Cover for the swinging gearcase of a robot vacuum's left drive wheel. It also carries the outer ends of the shafts.

- Datum: the arm's pivot axis; x toward the wheel axle, y up, z outward. The case's rim is at z = 14.
- Pivot: swings in a 7.2 mm round seat, in a wall that starts at z = 18.2.
- Fixed 2 mm steel gear pins at (11.9, 5.6), (25.1, 6.4) and (32.3, −4.7), ending at z = 12.3, 14 and 16. First to last scatters by ±0.16 mm.
- Their gears end at z = 7.6, 10.5 and 13.85.
- Turning axle tip: 4 mm, at (47.8, −4.0), z = 13.85 to 16.5.
- Case outline: radius 14.6 round the pivot, 15 round the axle, 12.4 round the first two pins.
- Screw bosses for 2.2 mm tapping screws at (−2, 24), (47.8, −20.2) and (57.1, 9.3). The arm's spring hooks round the first, between case and cover, and pulls it toward +x with about 8 N.
- Peak loads: 18 N on the last pin, 25 N on the axle tip.
- 100,000 a year.

An axle and a pivot both turn against this cover, so it is moulded in acetal, which serves as the bearing and saves two bushes. The axle tip's 25 N on about 4 x 2 mm is 3 MPa.

- The plate is 1.5 mm thick and follows the case.
- A hollow 7 mm stub is the pivot. Its shoulder stops 0.3 mm short of the wall.
- Bosses reach down to 0.15 mm from the first two gears, and the plate itself comes as close to the last, which sets the end float.
- Three close holes would not go over pins that scatter by ±0.16 mm. The last pin, which carries most, gets a 2.05 mm hole. The first gets a slot of 2.05 x 2.3 mm pointing at the last, so it stops the lid turning but takes up ±0.175 mm. The middle hole is 2.25 mm.
- The pin holes are blind, which keeps grit out there. The axle's hole goes right through.

The model, in CadQuery:

```python
"""Left arm lid."""

import math
import cadquery as cq

THIN = 1.5  # wall of the small mouldings
DRAFT = 0.6
PLAY = 0.2  # between moulded pieces that move
ST22_CLEAR = 2.5
ST22_BOSS = 4.6
MODULE = 0.6
PINION_TEETH = 12
STEP_TEETH = 32
LAST_MODULE = 0.8
LAST_TEETH = 9
WHEEL_TEETH = 30
STEP_L = 5.6
STAGE = 2.9
LAST_STEP_L = 6.05
WHEEL_FACE = 3.15
PIN_L = 12
PIN_BOSS = 5
PIN_FIT, PIN_SLOT_L, PIN_CLEAR = 2.05, 2.3, 2.25  # in a lid: the locating hole and the slot's width, the slot's length, any other hole
END_FLOAT = 0.15
STEP_CENTRES = MODULE * (PINION_TEETH + STEP_TEETH) / 2
GEAR_ROOM = 12.4  # outer radius of a case round a step gear
TYRE_D = 64
PIVOT_Z = 36
ARM_L = 48
ARM_X, ARM_W, ARM_NOSE_R, ARM_TAIL_R = 111, 14, 14.6, 15
WELL_OUT = 129.2
TRUNNION_D = 7
SPRING_Z = 60
AXLE_TIP_D = 4


def polar(r, angle, centre=(0, 0)):
    return centre[0] + r * math.cos(math.radians(angle)), centre[1] + r * math.sin(math.radians(angle))


def heading(a, b):
    return math.degrees(math.atan2(b[1] - a[1], b[0] - a[0]))


def corner(a, ra, b, rb):
    """The point ra from a and rb from b, to the right of the line from a to b."""
    d = math.dist(a, b)
    return polar(ra, heading(a, b) - math.degrees(math.acos((ra**2 + d**2 - rb**2) / (2 * ra * d))), a)


ARM_SLOPE = -math.degrees(math.asin((PIVOT_Z - TYRE_D / 2) / ARM_L))
AXLE = polar(ARM_L, ARM_SLOPE)
ARM_GEARS = [polar(STEP_CENTRES, ARM_SLOPE + 30)]
ARM_GEARS.append(polar(STEP_CENTRES, ARM_SLOPE + 8, ARM_GEARS[0]))
ARM_GEARS.append(corner(ARM_GEARS[1], STEP_CENTRES, AXLE, LAST_MODULE * (LAST_TEETH + WHEEL_TEETH) / 2))
ARM_LEVELS = [THIN + 0.5 + k * STAGE for k in range(4)]
ARM_PINS = [0.3, 2, 4]  # where each pin starts
HORN = (-2, SPRING_Z - PIVOT_Z)
ARM_SCREWS = [HORN, polar(ARM_TAIL_R + 1.2, -90, AXLE), polar(ARM_TAIL_R + 1.2, 55, AXLE)]


def band(circles, z):
    """The outline, at height z, of a band round circles (centre, radius), given anticlockwise."""
    ways = [heading(a, b) - math.degrees(math.acos((ra - rb) / math.dist(a, b))) for (a, ra), (b, rb) in zip(circles, circles[1:] + circles[:1])]
    outline = cq.Workplane("XY", origin=(0, 0, z))
    for k, (centre, r) in enumerate(circles):
        start, sweep = ways[k - 1], (ways[k] - ways[k - 1]) % 360
        x, y = polar(r, start, centre)
        outline = outline.lineTo(x, y) if k else outline.moveTo(x, y)
        outline = outline.threePointArc(polar(r, start + sweep / 2, centre), polar(r, start + sweep, centre))
    return outline.close()


def turned(profile, at=(0, 0)):
    """A profile of radii and heights, revolved about an upright axis."""
    return cq.Workplane("XZ").polyline(profile).close().revolve(360, (0, 0), (0, 1)).translate((*at, 0))


def boss(d, z0, z1, at=(0, 0), draft=DRAFT):
    """Round, d across at its free end z1, and wider toward its root z0."""
    return turned([(0, z0), (d / 2 + abs(z1 - z0) * math.tan(math.radians(draft)), z0), (d / 2, z1), (0, z1)], at)


def rod(d, z0, z1, at=(0, 0)):
    return cq.Workplane("XY", origin=(*at, z0)).circle(d / 2).extrude(z1 - z0)


def bore(d, mouth, bottom, at=(0, 0), lead=0.3):
    """A straight hole, upward from its mouth, with a lead-in chamfer there."""
    return turned([(0, mouth), (d / 2 + lead, mouth), (d / 2, mouth + lead), (d / 2, bottom), (0, bottom)], at)


def pin_slot(mouth, bottom, at, way, lead=0.3):
    """A slot for a pin, upward from its mouth, with a lead-in chamfer there."""
    lead_in = cq.Workplane("XY", origin=(*at, mouth)).slot2D(PIN_SLOT_L + 2 * lead, PIN_FIT + 2 * lead, way).extrude(lead, taper=45)
    slot = cq.Workplane("XY", origin=(*at, mouth + lead)).slot2D(PIN_SLOT_L, PIN_FIT, way).extrude(bottom - mouth - lead)
    return lead_in.union(slot)


WHEEL_GEAR_TOP = ARM_LEVELS[3] + WHEEL_FACE

face = ARM_W + THIN
tops = [level + length + END_FLOAT for level, length in zip(ARM_LEVELS, (STEP_L, STEP_L, LAST_STEP_L))]
bottoms = [start + PIN_L + 0.1 for start in ARM_PINS]
shoulder, end = WELL_OUT - PLAY - 0.1 - ARM_X, WELL_OUT + 2.5 - ARM_X

lid = band([((0, 0), ARM_NOSE_R), (AXLE, ARM_TAIL_R), (ARM_GEARS[1], GEAR_ROOM), (ARM_GEARS[0], GEAR_ROOM)], ARM_W).extrude(THIN)

# the spring's horn and the screws' lugs
lid = lid.union(band([((2, 8), 7.5), (HORN, 3.4)], ARM_W).extrude(THIN))
for at in ARM_SCREWS[1:]:
    lid = lid.union(rod(ST22_BOSS + 0.6, ARM_W, face, at))

# outer bearing
lid = lid.union(
    turned([(0, face), (5.5, face), (5.5, shoulder), (TRUNNION_D / 2, shoulder), (TRUNNION_D / 2, end - 0.4), (TRUNNION_D / 2 - 0.4, end), (0, end)])
)

# bosses for the gear pins and the axle
for at, top in zip(ARM_GEARS, tops):
    lid = lid.union(boss(PIN_BOSS, face - 0.5, top, at))
lid = lid.union(rod(PIN_BOSS, face, face + THIN, ARM_GEARS[2]))
lid = lid.union(rod(AXLE_TIP_D + 3.6, WHEEL_GEAR_TOP + END_FLOAT, face + THIN, AXLE))

lid = lid.cut(boss(3.8, ARM_W, end - THIN))

# A lid is located on its last gear pin and clocked on its first, in a slot that points at the last; a pin between them has room all round.
lid = lid.cut(pin_slot(tops[0], bottoms[0], ARM_GEARS[0], heading(ARM_GEARS[0], ARM_GEARS[2])))
lid = lid.cut(bore(PIN_CLEAR, tops[1], bottoms[1], ARM_GEARS[1]))
lid = lid.cut(bore(PIN_FIT, tops[2], bottoms[2], ARM_GEARS[2]))

lid = lid.cut(bore(AXLE_TIP_D + PLAY, WHEEL_GEAR_TOP + END_FLOAT, face + THIN, AXLE))
for at in ARM_SCREWS:
    lid = lid.cut(rod(ST22_CLEAR, ARM_W, face, at))

result = lid
```
